Two of these bones in a row, with hinge pins 30 mm apart, join a knuckle to a fingertip in each digit of a robot hand; 15,000 are needed a year. The knuckle ends in a fork 14 mm wide with a 7 mm slot, a tight 3 mm pin and cheeks that reach 7.2 mm past it, and the fingertip begins with a tongue 6.6 mm wide and 8.6 mm deep whose shoulder lies 7.5 mm past its pin. A 0.6 mm tendon in 1.58 mm ceramic tubes pulls with up to 120 N: it leaves the knuckle 10 mm to the palm side (at the thumb 5.2 mm), 7.5 mm before the pin, and enters the fingertip 2.5 mm to the palm side, 1.6 mm past its pin. A 1.2 mm return cord runs 5.2 mm to the back, joints fold by up to 85° and stop just past straight, and the finger must wrap round a bottle from its root.

Fifteen thousand a year pays for a die, so the bone is cast in A380. The die parts along the bone's middle, between palm and back, with 2° of draft both ways. Fork slot and pockets open toward the two halves, so no slides are needed; only the holes are drilled afterwards, and those for the pins reamed.

One end is a 6.6 mm tongue, the other a fork with a 7 mm slot, so two bones chain together. The tongue's hole is 3.05 mm and turns on the pin; the fork's is 2.98 mm and grips it. The fork is round on the palm side for folding and has a square heel on the back as a stop.

To wrap, the tendon's lever must shrink toward the tip. Its hole slants from 5.2 mm at the tongue to 3.8 mm at the fork, which gives levers of 7.2, 4.5 and 2.7 mm along a straight finger. Between two of these bones a plain tongue would be in the tendon's way: it would stand 4.3 mm out from the pin, while the tendon's underside runs at 4.2 mm when straight and 3.7 mm at the back stop, so the tendon would chafe on the casting. The tongue's palm side therefore has a groove 2 mm wide and 1.2 mm deep along its whole length. The tendon clears it by at least 0.2 mm at the back stop, and 1.6 mm of metal stays over the pin's hole. The groove opens toward the palm's die half and needs no slide.

A pocket from each side leaves a 3 mm web and keeps the thick middle from shrinking. The walls at both ends of the pockets, more than 4 mm thick, hold the ceramic tube.

The model, in CadQuery:

```python
"""Finger link."""

import math
import cadquery as cq

TIGHT = 0.02
LINK, LINK_W, LINK_SLOT, LINK_NECK, LINK_WEB, LINK_DRAFT = 30, 14, 7, 7.5, 4.5, 2
FORK_END = 7.2
TONGUE_W, TONGUE_D, FINGER_PIN = 6.6, 8.6, 3
TENDON_Y = 5.2
LINK_EXIT_Y = 3.8
TENDON_HOLE = 1.6
GROOVE_W, GROOVE_DEPTH = 2, 1.2  # in the tongue's palm side, for the tendon


def tan(angle):
    return math.tan(math.radians(angle))


def link_plan(inset=0):
    """The bone's outline in X and Z, drawn in by inset all round."""
    end, root = LINK + LINK_W, LINK - LINK_NECK
    plan = [
        (TONGUE_W / 2 - inset, -LINK_NECK + inset),
        (TONGUE_W / 2 - inset, LINK_NECK + inset),
        (LINK_W / 2 - inset, LINK_NECK + inset),
        (LINK_W / 2 - inset, end - inset),
        (LINK_SLOT / 2 + inset, end - inset),
        (LINK_SLOT / 2 + inset, root - inset),
    ]
    return plan + [(-x, z) for x, z in plan[::-1]]


def phalanx(side_view):
    """A die-cast finger bone along Z with its tongue at the origin: its plan, drafted both ways from the parting, within its side view."""
    depth = LINK_W / 2 + 1
    return (
        cq.Workplane("XZ")
        .polyline(link_plan()).close()
        .workplane(offset=depth)
        .polyline(link_plan(depth * tan(LINK_DRAFT))).close()
        .loft(ruled=True)
        .mirror("XZ", union=True)
        .intersect(side_view)
    )


def fork_side(start, pin):
    """A fork's cheek: round on the palm's side; on the back a square heel stops the next bone."""
    half, end = LINK_W / 2, pin + FORK_END
    r = half - 0.1
    return (
        cq.Workplane("YZ")
        .moveTo(-half, start)
        .lineTo(half, start)
        .lineTo(half, end - r)
        .tangentArcPoint((half - r, end), relative=False)
        .lineTo(0, end)
        .lineTo(-half, end - half * tan(LINK_DRAFT))
        .close()
        .extrude(LINK_W, both=True)
    )


def pocket(plane, width, length, radius):
    """A drafted pocket that widens out of its floor."""
    floor = cq.Sketch().rect(width, length).vertices().fillet(radius)
    return cq.Workplane(plane).placeSketch(floor).extrude(LINK_W / 2, taper=-2 * LINK_DRAFT)


def finger_link_casting():
    tongue = (
        cq.Workplane("YZ")
        .center(0, LINK_NECK / 2)
        .slot2D(LINK_NECK + TONGUE_D, TONGUE_D, 90)  # the return cord rides over the tongue
        .extrude(LINK_W, both=True)
    )
    piece = phalanx(tongue.union(fork_side(LINK_NECK - 0.2, LINK)))
    for side in (-1, 1):
        plane = cq.Plane((0, side * 1.5, LINK / 2), (1, 0, 0), (0, side, 0))
        piece = piece.cut(pocket(plane, LINK_SLOT, LINK - 2 * (LINK_NECK + LINK_WEB), 1.5))
    # keeps the tongue clear of the tendon, as far as the shoulder
    plane = cq.Plane((0, TONGUE_D / 2 - GROOVE_DEPTH, 0), (1, 0, 0), (0, 1, 0))
    return piece.cut(pocket(plane, GROOVE_W, 2 * (LINK_NECK - 0.2), 0.5))


def pin_hole(z, d):
    return cq.Workplane("YZ").center(0, z).circle(d / 2).extrude(LINK_W / 2 + 1, both=True)


def cord_hole(plane):
    return cq.Workplane(plane).circle(TENDON_HOLE / 2).extrude(2 * LINK, both=True)


PIN_RUNS, PIN_HOLDS = FINGER_PIN + 0.05, FINGER_PIN - TIGHT
CORD_AT = cq.Plane((0, -TENDON_Y, 0), (1, 0, 0), (0, 0, 1))
LINK_WAY = cq.Plane((0, LINK_EXIT_Y, LINK - LINK_NECK), (1, 0, 0), (0, LINK_EXIT_Y - TENDON_Y, LINK - 2 * LINK_NECK))

result = (
    finger_link_casting()
    .cut(pin_hole(0, PIN_RUNS))
    .cut(pin_hole(LINK, PIN_HOLDS))
    .cut(cord_hole(CORD_AT))
    .cut(cord_hole(LINK_WAY))
)
```
